- Closes the underside of a benchtop centrifuge and ties its housing to its steel chassis. Datum: rotor axis, bench at z 0, front at -y; mm.
- Housing rim: z 22, wall 2.8, through (0,-195), (±109,-164), (±151.5,-48), (±151.5,6), (±128,128), (0,159).
- Housing bosses end at z 50, at (±60,±105), bored 2.6. The chassis has 27 mm openings there.
- Chassis underside: z 16.5. M6 nuts for the feet at (±114,-131), (±105,105); M4 nuts at (±85,±121).
- Motor-mount studs with 7 mm nuts reach down to z 8.5, at radius 42, 0, 120 and 240 degrees.
- Mains inlet flange: 51.5 wide, lower edge z 23, y 152 to 155.
- Release plug: 10 mm hole at (135.7,-72.7). Buzzer above (108,-25).
- Cooling air for the mains electronics enters here; its outlets total 2,500 mm².
- Each front boss may pull up with 60 N.
- 4,000 a year.

The tray must reach bosses 33.5 above the chassis's underside, close the rim and let air in. One PC-ABS V0 injection moulding does all three, and its flame rating suits the mains parts above it.

Four hollow posts rise through the chassis openings to z 50. They are 21 across at the top with 2.5 walls, and screws go up inside them through 4.2 holes. Pads at z 16.5 carry the chassis round the foot and chassis screws.

A lip stands inside the housing wall with about 0.5 clearance, cut away 54 wide for the inlet. The skirt below it must span from the housing's face to inside that lip, so it is about 4 thick against a floor of 2.5. It may sink slightly; I accept that near the bench.

Slots 3 wide give about 2,300 mm² of inlet, close to the outlet area. Three more let the buzzer sound out, and 14 mm holes clear the mount studs and their nuts.

The model, in CadQuery:

```python
"""Base tray."""

import math
import cadquery as cq

rim = [(0, -195), (63, -188), (109, -164), (138, -130.5), (148.5, -93), (151.5, -48),
       (151.5, 6), (146, 69), (128, 128), (78, 155), (0, 159)]
RIM_Z = 22
LINING = 2.5
POST_Z, POSTS = 50, [(x, y) for x in (-60, 60) for y in (-105, 105)]
LOCK_ANGLE = -44
LOCK_PLAN = cq.Location((0, 0, 0), (0, 0, 1), LOCK_ANGLE + 90)
LOCK = LOCK_PLAN * cq.Location((0, 0, 0), (1, 0, 0), 90)
FRAME_R = 135
CORD_ARM = 42
SOLENOID_AXIS = 13.1
CATCH_R = FRAME_R + SOLENOID_AXIS
TRAY_Z, CHASSIS_Z, FEET = 10, 16.5, [(s * x, y) for s in (-1, 1) for x, y in ((114, -131), (105, 105))]
CHASSIS_SCREWS = [(x, y) for x in (-85, 85) for y in (-121, 121)]
INLET_Y = 152
DRIVER_AT = (96, 0)
BUZZER_AT = (12, -25)
RELEASE_AT = (LOCK * cq.Location((CORD_ARM, TRAY_Z, CATCH_R))).toTuple()[0]


def half_loop(points):
    """A curve from the front to the back of the middle plane, square to it at both ends."""
    ends = [cq.Vector(1.05 * points[1].x, 0, 0), cq.Vector(-1.05 * points[-2].x, 0, 0)]
    return cq.Edge.makeSpline(points, tangents=ends, parameters=list(range(len(points))), scale=False)


def headings(points):
    turns = [(b - a).normalized() + (c - b).normalized() for a, b, c in zip(points, points[1:], points[2:])]
    return [cq.Vector(1, 0, 0), *turns, cq.Vector(-1, 0, 0)]


def plan(half, z, inset=0):
    """A symmetric level outline, set in from its points."""
    points = [cq.Vector(x, y, z) for x, y in half]
    curve = half_loop([p + cq.Vector(0, 0, inset).cross(way.normalized()) for p, way in zip(points, headings(points))])
    return cq.Wire.assembleEdges([curve, curve.mirror("YZ")])


def between(*outlines):
    return cq.Workplane(obj=cq.Solid.makeLoft(list(outlines), True))


def peg(d, low, high, draft=0.6):
    """A drafted boss or core pin: d across at low, widening toward high."""
    height = abs(high - low)
    return cq.Solid.makeCone(d / 2, d / 2 + height * math.tan(math.radians(draft)), height,
                             pnt=cq.Vector(0, 0, low), dir=cq.Vector(0, 0, high - low))


def tray_post(inset=0):
    return peg(21 - 2 * inset, POST_Z - inset, TRAY_Z - inset + 1, 1.5)


def placed(places, solid):
    return cq.Workplane("XY").pushPoints(places).eachpoint(solid)


ledge, floor = RIM_Z - 0.3, TRAY_Z + LINING
tray = (
    between(plan(rim, TRAY_Z, 3), plan(rim, TRAY_Z + 2, 1.2), plan(rim, ledge, 0.7))
    .union(between(plan(rim, ledge, 3.3), plan(rim, ledge + 3, 3.6)))  # lip inside the housing
    .cut(between(plan(rim, floor, 5.1), plan(rim, ledge + 4, 4.8)))
    .cut(cq.Workplane("XY", origin=(0, INLET_Y, ledge))
         .box(54, 16, 3, centered=(True, True, False)))  # the lip clears the inlet
)

# Posts for the housing's bosses, pads for the chassis, vents and access holes
tray = (
    tray.union(placed(POSTS, tray_post()))
    .cut(placed(POSTS, tray_post(LINING)))
    .cut(placed(POSTS, peg(4.2, POST_Z - 5, POST_Z)))
)
for places, hole in ((FEET, 6.8), (CHASSIS_SCREWS, 4.8)):
    tray = (
        tray.union(placed(places, peg(hole + 5.4, CHASSIS_Z, floor)))
        .cut(placed(places, peg(hole, TRAY_Z, CHASSIS_Z)))
    )

for (x, y), length, (dx, dy), (nx, ny) in (
    ((0, -156), 32, (8, 1), (15, 1)),
    ((0, 140), 14, (8, 1), (11, 1)),
    ((0, -10), 20, (284, 24), (2, 4)),
    ((DRIVER_AT[0] + BUZZER_AT[0], DRIVER_AT[1] + BUZZER_AT[1]), 18, (6, 1), (3, 1)),
):
    tray = tray.cut(
        cq.Workplane("XY", origin=(x, y, TRAY_Z))
        .rarray(dx, dy, nx, ny)
        .slot2D(length, 3, 90)
        .extrude(LINING)
    )
mounts = cq.Workplane("XY", origin=(0, 0, TRAY_Z)).polarArray(42, 0, 360, 3).circle(7).extrude(LINING)
release = cq.Workplane("XY", origin=(RELEASE_AT[0], RELEASE_AT[1], TRAY_Z)).circle(5).extrude(LINING)

result = tray.cut(mounts).cut(release)
```
